A web guide of about 8 kg stands on two of these, one across each end of its box, and is bolted through them to a flat machine plate. Measured from the box's centreline, the box offers M5 threads, 11.5 mm deep, at ±64 mm in ribs 12 mm wide, and the machine has M8 threads at ±91 mm whose position varies by 3 mm along that line; the box's side walls stand at ±80 mm, 9 mm above the ribs' undersides, and the M8 heads must go in beside them. Each carries up to 0.5 kN downward in a dry, dusty room, and 800 are needed a year.

The load only presses the foot onto the machine plate, so stiffness hardly matters and stock flat bar will do: 25 × 10 mm in 6061, sawn to 204 mm and milled in one set-up from below.

The M8 slots are 9 mm wide and 19 mm long, lying across the bar. They give 5 mm either way against the 3 mm asked, and leave 3 mm of metal at each end. At ±91 mm a 13 mm screw head clears the box wall by 4.5 mm.

The M5 screws come from below, so their heads have to vanish: counterbores 9.5 mm wide and 5.5 mm deep take the 5 mm heads and leave 4.5 mm under them. An M5 × 12 then has 7.5 mm of thread in the rib.

CAD program (FreeCAD, mm):

```python
"""Foot."""

import FreeCAD as App
import Part
from FreeCAD import Vector

CLEAR = {3: 3.4, 4: 4.5, 5: 5.5, 8: 8.4}
COUNTERBORE = {3: (6, 4.5), 4: (7.5, 4.5), 5: (9.5, 5.5), 8: (14, 5.5)}  # diameter, depth
WIDE_RIB_X = 64
FOOT_L = 204
FOOT_W = 25
FOOT_T = 10
FOOT_SLOT_X, FOOT_SLOT_W, FOOT_SLOT_L = 91, 9, 19


def drilled(d, depth):
    return Part.makeCylinder(d / 2, depth)


def counterbored(d, depth):
    return drilled(CLEAR[d], depth).fuse(drilled(*COUNTERBORE[d])).removeSplitter()


def slot(x):
    r = FOOT_SLOT_W / 2
    y = FOOT_SLOT_L / 2 - r
    a, b = Vector(x + r, -y, 0), Vector(x + r, y, 0)
    c, d = Vector(x - r, y, 0), Vector(x - r, -y, 0)
    wire = Part.Wire([
        Part.LineSegment(a, b).toShape(),
        Part.Arc(b, Vector(x, y + r, 0), c).toShape(),
        Part.LineSegment(c, d).toShape(),
        Part.Arc(d, Vector(x, -y - r, 0), a).toShape(),
    ])
    return Part.Face(wire).extrude(Vector(0, 0, FOOT_T))


foot = Part.makeBox(FOOT_L, FOOT_W, FOOT_T, Vector(-FOOT_L / 2, -FOOT_W / 2, 0))
for x in (-FOOT_SLOT_X, FOOT_SLOT_X):
    foot = foot.cut(slot(x))
for x in (-WIDE_RIB_X, WIDE_RIB_X):
    foot = foot.cut(counterbored(5, FOOT_T).translated(Vector(x, 0, 0)))

result = foot
Part.show(result)
```
